Design the outer cover of a drive wheel on a cleaning robot. It closes the wheel's open centre and is seen from the side.

- It lies on the rim's flat outer face, 162 mm in diameter, with a 100 mm opening in the middle.
- Eight M6 button-head screws on a 136 mm circle, the first at 22.5 degrees, pass through it. The same screws clamp the rim to its reducer, so the cover must not settle under their 10.5 mm heads.
- The tyre surrounds the face, with a bore of 164 mm.
- Wet floors, detergent, knocks from shelving, and hands at wheel changes.
- Two per machine, 3,000 a year.

Because the wheel's own screws clamp through it, the cover works as a washer. Plastic would creep there and the screws would lose their tension, so it is S235 steel.

A flat disc does the whole job. It is laser-cut from 2 mm sheet, tumbled so that its edge is safe to hold, zinc-plated against rust, and then powder-coated dark on its front and edge. The powder is masked off the whole back and a 12 mm spot round each screw hole. It is a plastic too, and would creep under the screws, which stretch by only a few hundredths of a millimetre when they are tightened. The thin zinc can stay there.

The diameter is 158 mm. That leaves 3 mm to the tyre all round, and nearly 8 mm of metal outside the screw holes. The holes are 6.6 mm, normal clearance for M6. The laser also engraves a fine ring of 120 mm diameter, 0.3 mm deep.

CAD program (CadQuery, mm):

```python
"""Hub cover."""

import cadquery as cq

CLEAR = {3: 3.4, 4: 4.5, 5: 5.5, 6: 6.6, 8: 9, 10: 11}  # clearance holes, ISO 273 medium

HUB_RING = 120

cover = (
    cq.Workplane("XY")
    .circle(158 / 2)
    .extrude(2)
    .faces(">Z")
    .workplane()
    .circle((HUB_RING + 0.3) / 2)
    .circle((HUB_RING - 0.3) / 2)
    .cutBlind(-0.3)
    .faces("<Z")
    .workplane()
    .polarArray(136 / 2, 22.5, 360, 8)
    .hole(CLEAR[6])
)

result = cover
```
